We need the bottom of a welded steel bracket that joins a beam to its lifting sleeve; the gantry has one at each end, so six a year.

Datum: the corner where the beam's end plate meets the inner face of the tall side plate. The bracket's back plate stands 508 mm away, parallel to the end plate. The tall side runs straight between them. Opposite it an 8 mm low side plate stands on your piece, its outer face 169 mm from the tall side. The end plate reaches 169 mm out from the tall side's inner face here, while the back plate reaches 267 mm out, because the joint behind it is that wide.

When the far wheel drags in soil, the beam pushes sideways with a moment of 1.8 kN m at the end plate. A tyre turns below, so stay flat: there are 28 mm under the piece. Mud and water get everywhere.

The sideways moment acts in this plate's own plane, where even thin sheet is stiff. At the narrow end a 5 mm plate, 169 mm wide, has a modulus of 23,800 mm³. If it carried the whole 1.8 kN m alone, it would see 76 MPa, and the bracket's other plates share the load. So 5 mm S235 is enough, with no ribs to hang down toward the tyre.

One edge is straight, for the weld along the tall side. The other flares from 169 mm at the end plate to 267 mm at the back plate, so the force spreads out to the wide joint without a step. The low side plate stands on top, along the line where the flare begins.

Laser cutting gives the slanted edge and a 20 mm hole in one pass. The plate has no handed features, so the same piece turned over serves the other end.

CAD program (FreeCAD, mm):

```python
"""Bracket floor, with its underside at z = 0.

The datum corner, where end plate and tall side meet, is at x = 77, y = 0; the tall side runs along +y, and the plate reaches out toward -x.
"""

import FreeCAD as App
import Part
from FreeCAD import Vector

Z = Vector(0, 0, 1)


FLANGE_T = 20
END_T = 12
CHEEK_T = 8
SLOPE_T = 5
BRACKET_X0 = -92
BRACKET_X1 = 85
BRACKET_WIDE_X = -190
BRACKET_Y, BACK_Y = FLANGE_T + END_T, 540
BRACKET_L = BACK_Y - BRACKET_Y


def bracket_flare(length):
    inner = BRACKET_X1 - CHEEK_T
    points = [(BRACKET_X0, 0), (inner, 0), (inner, length), (BRACKET_WIDE_X, length)]
    corners = [Vector(x, y, 0) for x, y in points]
    return Part.Face(Part.makePolygon(corners + corners[:1]))


shape = bracket_flare(BRACKET_L)
t = SLOPE_T
hole = Part.makeCylinder(20 / 2, t, Vector(0, 100, 0))

result = shape.extrude(Z * t).cut(hole)
Part.show(result)
```
